Two upright rods keep a lifting suction frame from turning and tilting. An air cylinder between them does the lifting.

Each rod:
- runs in a linear ball bush of 16 mm bore and 70 mm length, fixed to the carriage above;
- stands on a 12 mm plate that moves with the frame, held by one M8 x 25 screw from below through a clearance hole;
- must still fill the whole bush at the lowest position, where the plate's top is 315 mm below the bush's upper end. The stroke is 160 mm;
- has 405 mm of free height above the plate when the frame is raised; the carriage's drive belt runs across there.

When the carriage brakes with the frame raised, 80 N acts sideways about 210 mm below the bushes, shared by both rods. Ball tracks must not wear into the surface. The machine is made 120 times a year, so 240 rods are needed.

Balls run directly on the rod, so its surface must be hard and ground. Ready-made 16 mm hardened shafting fits the bush, and only its ends need work.

The length is 330 mm. At the lowest position that leaves 15 mm above the bush, so the balls never run off the end. It is also well inside the free height when raised.

The lower end is faced to stand square on the plate and has an M8 thread 20 mm deep. The M8 x 25 screw passes the 12 mm plate and enters 13 mm. Nothing mounts on the upper end, so it stays plain. Both ends have a 0.4 mm chamfer, which protects the bush's balls and seals at fitting.

Braking gives 80 N x 210 mm / 2 = 8.4 N m per rod, or about 21 MPa in a 16 mm section.

The model, in OpenSCAD:

```openscad
// Guide rod.

$fn = 96;

PITCH = 1.25;  // coarse pitch of M8
SHAFT_EDGE = 0.4;
GUIDE_D = 16;
ROD_L = 330;
thread = 8;
eps = 0.01;

// A shaft that stands on z = 0, with both ends chamfered.
module shaft(d, length, edge) {
    r = d / 2;
    rotate_extrude()
        polygon([
            [0, 0],
            [r - edge, 0],
            [r, edge],
            [r, length - edge],
            [r - edge, length],
            [0, length]
        ]);
}

// Blind threads, with the tap drill three pitches deeper.
module tapped(d, depth, pitch) {
    core = d - pitch;
    deep = depth + 3 * pitch;
    rotate_extrude()
        polygon([
            [0, -eps],
            [d / 2, -eps],
            [d / 2, depth],
            [core / 2, depth],
            [core / 2, deep],
            [0, deep + 0.3 * core]
        ]);
}

difference() {
    shaft(GUIDE_D, ROD_L, SHAFT_EDGE);
    tapped(thread, 2.5 * thread, PITCH);
}
```
